This part turns on a welding robot's waist and carries its shoulder, with the centre of its underside as datum. From below it takes the waist reducer (182 mm spigot, eight M8 on 208 mm) and a central 55 mm cable tube; the waist motor stands 100 mm to the left on a floor 72 mm up (70 mm pilot, four M6 on 90 mm), and a 16 kg wire reel hangs on the left, 143 mm out. The shoulder axis lies crosswise, 150 mm forward and 278 mm up, with its reducer (160 mm spigot, sixteen M8 on 175 mm) seated 73 mm to the right, its motor (95 mm pilot, four M8 on 115 mm) on a face 24 mm to the right, and the harness leaving on that side. The waist's central gear runs in a 6814 bearing (90 mm outside), seated 51 mm up. A stop block for the arm sits on the right, 130 mm from the shoulder axis (two 18 mm spigots and two M10, 22 mm apart). On a face 124 mm to the right, a cover with four M5 closes the wiring window, beside a cable bracket on two M6. Peak torques are 660 N m at the waist and 1,020 at the shoulder; a fixed pin at 170 mm radius, 19 mm high, ends the swing. The pin is 20 mm steel in a urethane sleeve 4 mm thick, and the waist turns at up to 210°/s. 1,200 a year, in spatter and dust.

Two reducers at right angles have to stay true to each other while torque reverses, and a wire reel and two motors hang on the same body. I make it one hollow casting: a low round housing over the waist gears, and a column that leans forward into the shoulder drum.

Ductile iron suits it. The mass lies near the waist axis, where it costs little inertia, and the stop lug must take blows. A lug 24 mm thick and 26 high would stand out from the rim alone: 660 N m at 170 mm is 3.9 kN, which over 22 mm of lever gives about 35 MPa at its root. That is the drive's push alone. At 210°/s the stretched arm, by my estimate some 30 kg m², brings 200 J; stopped within the sleeve's 4 mm that is at least 50 kN and 440 MPa, and ductile iron yields at 250 to 320. So that lug would bend or break in a full-speed crash. I make it 60 mm high, so that its top runs into the column. Held on two sides, it can bend only along a slant some 60 mm long, 13 mm from the blow: there 50 kN gives about 113 MPa, and at 250 MPa the lug bears about 110 kN. The pin, which can be replaced, bends first at about 80.

It is sand cast on its side. One core forms the gear room and the wiring cavity behind 12 mm walls, and a window on the right, 58 × 64 mm, lets fingers reach the harness.

Machined faces carry 3 mm of stock. The shoulder reducer's seat is milled and the motor's pilot bored, both from the same side, through a 23 mm wall, so they share one axis.

CAD program (build123d, mm):

```python
"""Turret."""

import math
from bisect import bisect
from collections import namedtuple
from functools import cache
from itertools import accumulate
from build123d import *

SHOULDER_OUT, SHOULDER_HIGH = 150, 390  # the shoulder axis (J2) from the waist axis (J1), and from the robot's mounting face, which lies TURRET_UP below this part
DRAFT = 2
SLOPE = math.tan(math.radians(DRAFT))
STOCK = 3  # left on cast faces that are machined
SEAT_OVER = 0.05  # a seat too large for the boring head is milled, and so much wider
LEAD_IN = 0.5
PITCH = {3: 0.5, 4: 0.7, 5: 0.8, 6: 1, 8: 1.25, 10: 1.5, 12: 1.75, 16: 2, 20: 2.5}  # ISO 261
CLEAR = {3: 3.4, 4: 4.5, 5: 5.5, 6: 6.6, 8: 9, 10: 11, 16: 18}  # ISO 273
DRILL_POINT = 140
TURRET_UP = 112
J2_UP = SHOULDER_HIGH - TURRET_UP
TURRET_PARTING = -34
ROUND = (2.2, 1.9)
TURRET_RIM = [(-STOCK, -148, 148, -143, 152, ROUND), (14, -148, 148, -143, 152, ROUND), (20, -145, 145, -140, 149, ROUND), (28, -124, 126, -122, 130, ROUND)]
TURRET_HUMP = [(8, -138, 138, -126, 142, ROUND), (30, -132, 134, -121, 138, ROUND), (48, -121, 127, -115, 131, ROUND), (63, -107, 113, -102, 116, ROUND),
               (76, -66, 72, -80, 70, ROUND)]
TURRET_COLUMN = [(12, -112, 122, -92, 52, 3), (24, -116, 146, -101, 57, 4), (36, -117, 172, -107, 58, 5.5), (60, -114, 185, -109, 54, 6), (110, -90, 201, -109, 40, 6),
                 (160, -36, 220, -108, 16, 5.6), (210, 26, 240, -106, -12, 5), (262, 56, 247, -104, -27, 5)]
TURRET_WALL, TURRET_FLOOR = 12, 72
SIDE_COVER = [(-44, 50, 22), (82, 50, 22), (80, 95, 24), (8, 98, 40), (-34, 100, 32)]  # x, z, radius of each corner of its rim
SIDE_PAD = [(-80, 44, 16), *SIDE_COVER[1:], (-80, 76, 16)]  # under the cover and the cable bracket
SIDE_RAMP = [(-80, 44, 15), (128, 66, 26), (132, 112, 30), (20, 108, 44), (-30, 100, 32), (-80, 76, 15)]  # where that pad runs out into the column
SIDE_WINDOW = (-52, 6, 52, 116, 22)
LEAD_OUTLET = (100, 126, 46)  # x, z and face of the boss where the J1 and J2 leads come out
SIDE_FACE = -124
SIDE_ROOT = -98
SHOULDER_R = 104
DRUM_FACE, REDUCER_SEAT, REDUCER_FLOOR, MOTOR_FACE = -110, -73, -47, -24  # y of the faces in the shoulder drum
Servo = namedtuple("Servo", "face pilot circle screw flange long shaft shaft_long")
J1_SERVO = Servo(80, 70, 90, 6, 8, 140, 19, 36)
J2_SERVO = Servo(100, 95, 115, 8, 10, 132, 19, 36)
SERVO_PILOT = 2.5
Cycloid = namedtuple("Cycloid", "outside spigot flange circle count screw output out_circle out_count out_screw")
J1_CYCLOID = Cycloid(222, 182, 18, 208, 8, 8, 140, 112, 8, 10)
J2_CYCLOID = Cycloid(190, 160, 24, 175, 16, 8, 130, 104, 12, 10)
J1_MODULE, J1_TEETH = 2, (22, 78)
J1_MOTOR = J1_MODULE * sum(J1_TEETH) / 2
J1_BEARING, J1_BEARING_AT = (70, 90, 10), 51  # 6814
J1_RELIEF = (84, 1)  # the shoulder touches the outer ring only
J1_SEAL_AT = J1_BEARING_AT + J1_BEARING[2] + J1_RELIEF[1]
J1_TUBE_SEAL = (55, 68, 8)
RING_LEAD = {"lead": 1.2, "slope": 30}  # the ramp on which a reducer's O-ring enters its seat
J1_LUG = (182, 24, 60)  # reach, width, height; its top runs into the column, which holds it in a crash
J2_STOP, STOP_PAD, STOP_SPIGOT = (130, 237.5), (46, 28, 22), (18, 6)  # radius and angle about J2; length, width, screws' spacing
Clamp = namedtuple("Clamp", "bore centre high screw span long")
HOSE_CLAMP = Clamp(22, 35, 11, 6, 48, 16)
REEL_FACE = 143


def up(z, x=0, y=0):
    return Plane((x, y, z), x_dir=(1, 0, 0), z_dir=(0, 0, 1))


def down(z, x=0, y=0):
    return Plane((x, y, z), x_dir=(1, 0, 0), z_dir=(0, 0, -1))


def right(y, x=0, z=0):
    return Plane((x, y, z), x_dir=(1, 0, 0), z_dir=(0, -1, 0))


def left(y, x=0, z=0):
    return Plane((x, y, z), x_dir=(1, 0, 0), z_dir=(0, 1, 0))


def front(x, y=0, z=0):
    return Plane((x, y, z), x_dir=(0, 1, 0), z_dir=(1, 0, 0))


def polar(r, angle, x=0, y=0):
    return x + r * math.cos(math.radians(angle)), y + r * math.sin(math.radians(angle))


def ring(circle, count, first=None):
    """Points on a bolt circle; they straddle the x axis unless the first one's angle is given."""
    return [polar(circle / 2, (180 / count if first is None else first) + 360 * k / count) for k in range(count)]


def oblong(x0, x1, y0, y1, r):
    return [(x0 + r, y0 + r, r), (x1 - r, y0 + r, r), (x1 - r, y1 - r, r), (x0 + r, y1 - r, r)]


def flipped(points):
    """The same points or corners as seen from the opposite face."""
    return [(p[0], -p[1], *p[2:]) for p in reversed(points)]


def places(plane, points=((0, 0),), lift=0):
    return [plane.location * Pos(x, y, lift) for x, y in points]


CENTRE = [(0, 0)]
Facing = namedtuple("Facing", "plane span high corner", defaults=(STOCK + 1, 1))  # an open face
Pocket = namedtuple("Pocket", "plane span high corner")  # a floor between walls
Seat = namedtuple("Seat", "plane d depth at lead above slope", defaults=(CENTRE, LEAD_IN, 0, 45))  # a bored seat with its lead-in
Groove = namedtuple("Groove", "plane d wide")  # inside a seat, half its width to each side of the plane
Holes = namedtuple("Holes", "plane at d depth kind above", defaults=("drill", 0))  # kind: drill, tap, ream, hand ream or sink


def tangents(corners):
    """The straight stretches of an outline that runs anticlockwise round circles (x, y, radius); a negative radius is a hollow corner."""
    lines = []
    for (x0, y0, r0), (x1, y1, r1) in zip(corners, corners[1:] + corners[:1]):
        a = math.atan2(y1 - y0, x1 - x0) - math.acos((r0 - r1) / math.hypot(x1 - x0, y1 - y0))
        lines.append(((x0 + r0 * math.cos(a), y0 + r0 * math.sin(a)), (x1 + r1 * math.cos(a), y1 + r1 * math.sin(a))))
    return lines


def outline(corners, plane=Plane.XY, grow=0):
    """The face inside that outline, grown all round."""
    lines = tangents([(x, y, r + grow) for x, y, r in corners])
    with BuildSketch(plane) as sketch:
        with BuildLine():
            for (a, b), (c, _) in zip(lines, lines[1:] + lines[:1]):
                Line(a, b)
                TangentArc(b, c, tangent=Vector(b) - Vector(a))
        make_face()
    return sketch.sketch.face()


def drafted(corners, plane, high, edge=0, grow=0, mode=Mode.ADD):
    """An outline raised from the plane with foundry draft, its far edge rounded."""
    with BuildPart() as block:
        extrude(outline(corners, plane, grow), high, dir=plane.z_dir, taper=DRAFT)
        if edge:
            fillet(block.faces().sort_by(Axis(plane.origin, plane.z_dir))[-1].edges(), edge)
    add(block.part, mode=mode)


def prism(corners, plane, high, grow=0, mode=Mode.ADD):
    extrude(outline(corners, plane, grow), high, dir=plane.z_dir, mode=mode)


def spun(profile, plane=Plane.XY, mode=Mode.ADD):
    """Revolves a profile of (radius, height) about the plane's normal; a third number rounds that corner."""
    with BuildSketch(Plane(plane.origin, x_dir=plane.x_dir, z_dir=-plane.y_dir)) as sketch:
        with BuildLine():
            Polyline(*[p[:2] for p in profile], close=True)
        make_face()
        for r, z, radius in (p for p in profile if len(p) > 2):
            fillet(sketch.vertices().sort_by_distance((r, z, 0))[0], radius)
    revolve(sketch.sketch.faces(), Axis(plane.origin, plane.z_dir), mode=mode)


def rods(plane, points, d, high, mode=Mode.ADD):
    """Round bosses, or plain holes, from the plane along its normal."""
    with BuildSketch(plane) as sketch:
        with Locations(*points):
            Circle(d / 2)
    extrude(sketch.sketch, high, dir=plane.z_dir, mode=mode)


def drilled_depth(hole):
    """A tap needs three pitches of hole under the thread, a machine reamer 2 mm."""
    return hole.depth + {"tap": 3 * PITCH.get(hole.d, 0), "ream": 2, "hand ream": 0.5}.get(hole.kind, 0)


def drill_size(hole):
    return round(hole.d - {"tap": PITCH.get(hole.d, 0), "ream": 0.2, "hand ream": 0.2}.get(hole.kind, 0), 2)


def machine(cuts):
    """Takes the machined faces, seats and holes out of the piece."""
    for cut in cuts:
        if isinstance(cut, (Facing, Pocket)):
            prism(oblong(*cut.span, cut.corner), cut.plane, cut.high, mode=Mode.SUBTRACT)
            continue
        if isinstance(cut, Groove):
            rods(cut.plane.offset(-cut.wide / 2), CENTRE, cut.d, cut.wide, Mode.SUBTRACT)
            continue
        r = cut.d / 2
        if isinstance(cut, Seat):
            mouth = [(r, -cut.lead / math.tan(math.radians(cut.slope))), (r + cut.lead, 0), (r + cut.lead, cut.above)] if cut.lead else [(r, cut.above)]
            profile = [(0, -cut.depth), (r, -cut.depth), *mouth, (0, cut.above)]
        else:
            core, deep = drill_size(cut) / 2, drilled_depth(cut)
            point = 0 if cut.kind == "sink" else core / math.tan(math.radians(DRILL_POINT / 2))
            profile = [(0, -deep - point), (core, -deep), (core, -cut.depth), (r, -cut.depth), (r, cut.above), (0, cut.above)]
        with BuildPart() as cutter:
            spun(list(dict.fromkeys(profile)))
        add([place * cutter.part for place in places(cut.plane, cut.at)], mode=Mode.SUBTRACT)


def section(x, y0, y1, z0, z1, n, mid, slope):
    """The outline across X at x: y0 to y1 wide at height mid, z0 to z1 high. n: 2 an ellipse, 6 nearly square, (above, below). Both halves lean in from mid by the draft."""
    y, half, edges = (y0 + y1) / 2, (y1 - y0) / 2, []
    for high, power in zip((z1 - mid, z0 - mid), n):
        lean = min(slope * abs(high), 0.6 * half)
        turns = [k * math.pi / 400 for k in range(401)]
        rise = [abs(math.sin(t)) ** (2 / power) if 0 < k < 400 else 0 for k, t in enumerate(turns)]
        fine = [Vector(x, y + (half - lean * r) * math.copysign(abs(math.cos(t)) ** (2 / power), math.cos(t)), mid + high * r) for t, r in zip(turns, rise)]
        run = [0, *accumulate((b - a).length for a, b in zip(fine, fine[1:]))]
        spots = [(bisect(run, s := run[-1] * k / 12) - 1, s) for k in range(1, 12)]
        points = [fine[0], *(fine[i] + (fine[i + 1] - fine[i]) * ((s - run[i]) / (run[i + 1] - run[i])) for i, s in spots), fine[-1]]
        ways = [Vector(0, -lean, way * high).normalized() * (run[-1] / 12) for way in (1, -1)]
        edges.append(Edge.make_spline(points, ways, parameters=list(range(13)), scale=False))
    return Wire(edges)


def even(rows, count):
    """Rows at even steps, on curves that pass through the given ones and never overshoot them."""
    flat = [(*r[:5], *(r[5] if isinstance(r[5], tuple) else (r[5], r[5]))) for r in rows]
    steps = [math.hypot(b[0] - a[0], max(abs(v - u) for u, v in zip(a[1:5], b[1:5]))) for a, b in zip(flat, flat[1:])]
    rates = [[(v - u) / h for u, v in zip(a, b)] for a, b, h in zip(flat, flat[1:], steps)]
    slopes = [rates[0], *([2 * p * q / (p + q) if p * q > 0 else 0 for p, q in zip(a, b)] for a, b in zip(rates, rates[1:])), rates[-1]]
    out = []
    for i in range(count):
        s, k = i * sum(steps) / (count - 1), 0
        while k < len(steps) - 1 and s > steps[k]:
            s, k = s - steps[k], k + 1
        t, h = s / steps[k], steps[k]
        r = [(1 + 2 * t) * (1 - t) ** 2 * a + t * (1 - t) ** 2 * h * p + t * t * (3 - 2 * t) * b + t * t * (t - 1) * h * q
             for a, b, p, q in zip(flat[k], flat[k + 1], slopes[k], slopes[k + 1])]
        out.append((*r[:5], (r[5], r[6])))
    return out


def sculpted(rows, parting, wall=0, count=16):
    """A smooth upright solid through rows (z, back, front, right, left, fullness), widest at y = parting. wall: the room inside it."""
    if wall:
        near = [(rows[max(k - 1, 0)], rows[min(k + 1, len(rows) - 1)]) for k in range(len(rows))]
        rows = [(r[0], *(r[i] + wall * math.hypot(1, (b[i] - a[i]) / (b[0] - a[0])) * (1 if i % 2 else -1) for i in range(1, 5)), r[5]) for r, (a, b) in zip(rows, near)]
    return Solid.make_loft([Plane.ZX * section(*r, parting, SLOPE) for r in even(rows, count)])


def tapped(plane, points, d, depth):
    return Holes(plane, points, d, depth, "tap")


def passed(plane, points, d, depth):
    return Holes(plane, points, CLEAR[d], depth + 1)


def faced(plane, d, points=CENTRE, high=STOCK + 1):
    return Seat(plane.offset(high), d, high, points, 0)


def servo_seat(plane, servo, thread):
    return [Seat(plane, servo.pilot, SERVO_PILOT + 0.5), tapped(plane, ring(servo.circle, 4), servo.screw, thread)]


def case_screws(reducer):
    return ring(reducer.circle, reducer.count)


def clamp_screws(clamp, x=0, y=0, angle=0):
    return [polar(clamp.span / 2, angle + turn, x, y) for turn in (0, 180)]


def grease_port(servo):
    return [(0, servo.face / 2 + 11)]


def zero_holes(d, *planes):
    return [Holes(plane, CENTRE, d, 1.5 * d, "hand ream", 1) for plane in planes]


def drum_cuts(reducer, servo, face, recess, x=0, z=0):
    """The seats of a cycloidal reducer and its motor in a drum, both cut from the reducer's side."""
    seat, motor, wall = right(REDUCER_SEAT, x, z), left(MOTOR_FACE, x, z), MOTOR_FACE - REDUCER_FLOOR
    return [faced(right(DRUM_FACE, x, z), face), Seat(right(DRUM_FACE, x, z), reducer.outside + 3, REDUCER_SEAT - DRUM_FACE),
            Seat(seat, reducer.spigot + SEAT_OVER, REDUCER_FLOOR - REDUCER_SEAT, **RING_LEAD), tapped(seat, case_screws(reducer), reducer.screw, 2 * reducer.screw + 3),
            Seat(right(REDUCER_FLOOR, x, z), servo.pilot, wall + 1), faced(motor, 1.5 * servo.face, high=recess),
            tapped(motor, ring(servo.circle, 4), servo.screw, 17), tapped(motor, grease_port(servo), 8, wall + 3)]


J2_STOP_SCREWS = [polar(J2_STOP[0] + way * STOP_PAD[2] / 2, J2_STOP[1]) for way in (-1, 1)]
SIDE_SCREWS = [(-52, 42), (89, 43), (93, 80), (-8, 125)]
SIDE_CLAMP = (52, 103, -19)  # x, z, lean
BRACKET_SCREWS = [(-82, 52), (-82, 76)]
REEL_SCREWS = [(-36, 33), (36, 33), (21, 60), (-21, 60)]
HARNESS_SCREWS = [(14, 87), (24, 87)], [(-11, 2), (-1, 2)]
J1_GREASE = [(0, -52)]
EYE_SEAT = up(J2_UP + SHOULDER_R - 1, SHOULDER_OUT, -39)  # for an M12 eyebolt
TURRET_ZERO = zero_holes(6, front(146, 0, 9), front(SHOULDER_OUT + SHOULDER_R + 1, -62, J2_UP))
TURRET_TOOLING = passed(down(0), flipped([(-140, TURRET_PARTING), (-99, 96), (99, 96)]), 5, 25)
TURRET_CUTS = [
    Facing(down(0), (-152, J1_LUG[0] + 4, -155, 155)),
    Seat(down(0), J1_CYCLOID.spigot + SEAT_OVER, 28, **RING_LEAD), Seat(down(28), 168, J1_BEARING_AT - 28, lead=0), Seat(down(J1_BEARING_AT), J1_BEARING[1], J1_BEARING[2]),
    Seat(down(J1_BEARING_AT + J1_BEARING[2]), *J1_RELIEF, lead=0), Seat(down(J1_SEAL_AT), J1_TUBE_SEAL[1], J1_TUBE_SEAL[2]), Seat(down(TURRET_FLOOR - 4), J1_TUBE_SEAL[0] + 3, 7, lead=0),
    tapped(down(0), case_screws(J1_CYCLOID), 8, 19), TURRET_TOOLING,
    *drum_cuts(J2_CYCLOID, J2_SERVO, 2 * SHOULDER_R + 8, 20, SHOULDER_OUT, J2_UP),
    faced(right(DRUM_FACE, SHOULDER_OUT, J2_UP), 64, [polar(*J2_STOP)]), Seat(right(DRUM_FACE, SHOULDER_OUT, J2_UP), STOP_SPIGOT[0], STOP_SPIGOT[1] + 0.5, J2_STOP_SCREWS),
    tapped(right(DRUM_FACE + STOP_SPIGOT[1] + 0.5, SHOULDER_OUT, J2_UP), J2_STOP_SCREWS, 10, 18), faced(EYE_SEAT, 32), tapped(EYE_SEAT, CENTRE, 12, 24),
    Pocket(right(SIDE_FACE), (-112, 126, 22, 154), STOCK + 12, 10),
    tapped(right(SIDE_FACE), SIDE_SCREWS, 5, 16), tapped(right(SIDE_FACE), clamp_screws(HOSE_CLAMP, *SIDE_CLAMP) + BRACKET_SCREWS, 6, 16),
    tapped(right(SIDE_FACE), HARNESS_SCREWS[0], 4, 18),
    faced(left(LEAD_OUTLET[2], *LEAD_OUTLET[:2]), 52), Seat(left(LEAD_OUTLET[2], *LEAD_OUTLET[:2]), 32, 34),
    Facing(left(REEL_FACE), (-70, 70, -82, 6), 10), tapped(left(REEL_FACE), J1_GREASE, 8, 20), tapped(left(REEL_FACE), flipped(REEL_SCREWS), 8, 17),
    Pocket(up(TURRET_FLOOR), (-60, 60, 58, 160), 9, 10), *servo_seat(up(TURRET_FLOOR, 0, J1_MOTOR), J1_SERVO, 14),
    Seat(up(TURRET_FLOOR - SERVO_PILOT, 0, J1_MOTOR), 54, 43, lead=0)]


def drum(r, plane, near, far, edge):
    """A joint's barrel, widest on the plane, reaching near along its normal and far against it."""
    spun([(0, -far), (r - far * SLOPE, -far, edge), (r, 0), (r - near * SLOPE, near), (0, near)], plane)


def boss(plane, points, d, high, mode=Mode.ADD):
    for x, y in points:
        spun([(0, 0), (d / 2, 0), (d / 2 - high * SLOPE, high), (0, high)], Plane(plane.location * Pos(x, y)), mode)


@cache
def turret_skin():
    with BuildPart() as skin:
        add(sculpted(TURRET_RIM, TURRET_PARTING))
        add(sculpted(TURRET_HUMP, TURRET_PARTING))
        add(sculpted(TURRET_COLUMN, TURRET_PARTING, count=24))
        drum(SHOULDER_R + 2, right(TURRET_PARTING, SHOULDER_OUT, J2_UP), TURRET_PARTING - DRUM_FACE + STOCK, MOTOR_FACE + STOCK - TURRET_PARTING, 10)
        drafted(SIDE_PAD, right(TURRET_PARTING), TURRET_PARTING - SIDE_FACE + STOCK, grow=5)
        loft([outline(SIDE_RAMP, right(SIDE_ROOT)), outline(SIDE_PAD, right(SIDE_FACE - STOCK))])
        boss(left(0, *LEAD_OUTLET[:2]), CENTRE, 50, LEAD_OUTLET[2] + STOCK)
        drafted([(*p, 20) for p in J2_STOP_SCREWS], right(-70, SHOULDER_OUT, J2_UP), -70 - DRUM_FACE + STOCK)
        drafted(oblong(-49, 49, -TURRET_FLOOR - STOCK - 4, -4, 10), left(30), REEL_FACE + STOCK - 30, 4)  # the J1 motor's pad
        drafted(oblong(120, J1_LUG[0], -J1_LUG[2], 0, 5), left(TURRET_PARTING), J1_LUG[1], 2)
    return skin.part


def drum_pocket(reducer, x=0, z=0):
    """The cast hollow in which a reducer's seat is cut."""
    mouth, floor = reducer.outside / 2 - STOCK, reducer.spigot / 2 - STOCK - 1
    spun([(0, STOCK - REDUCER_FLOOR), (floor - 1, STOCK - REDUCER_FLOOR, 4), (floor, STOCK - REDUCER_SEAT), (mouth - 2, STOCK - REDUCER_SEAT, 4), (mouth, 5 - DRUM_FACE), (0, 5 - DRUM_FACE)],
         right(0, x, z), Mode.SUBTRACT)


@cache
def turret_room():
    """The core: the wiring cavity with its window and lead outlet, and the gear room below."""
    with BuildPart() as room:
        add(sculpted(TURRET_COLUMN[2:7], TURRET_PARTING - 8, TURRET_WALL))
        prism(SIDE_COVER, right(-60), -60 - SIDE_FACE - TURRET_WALL - 2, grow=-TURRET_WALL)
        prism(oblong(*SIDE_WINDOW), right(-90), -90 - SIDE_FACE + STOCK + 1)
        spun([(0, 0), (260, 0), (260, 44), (100, 44, 6), (98, TURRET_FLOOR + 2, 12), (0, TURRET_FLOOR + 2)], mode=Mode.SUBTRACT)
        rods(right(60, SHOULDER_OUT, J2_UP), CENTRE, 2 * SHOULDER_R + 4, 200, Mode.SUBTRACT)
        prism([(*p, 16) for p in J2_STOP_SCREWS], right(-74, SHOULDER_OUT, J2_UP), 34, mode=Mode.SUBTRACT)
        rods(left(0, *LEAD_OUTLET[:2]), CENTRE, 26, LEAD_OUTLET[2] + STOCK + 1)
        spun([(0, -STOCK - 1), (87, -STOCK - 1), (86, 24), (81, 24), (80, J1_BEARING_AT - STOCK), (41, J1_BEARING_AT - STOCK), (40, 58), (26, 58), (25, 90), (0, 90)])
    return room.part


@cache
def turret_pattern():
    with BuildPart() as pattern:
        add(turret_skin())
        drum_pocket(J2_CYCLOID, SHOULDER_OUT, J2_UP)
    return pattern.part


with BuildPart() as turret:
    add(turret_pattern())
    add(turret_room(), mode=Mode.SUBTRACT)
    machine(TURRET_CUTS + TURRET_ZERO)

result = turret.part
```
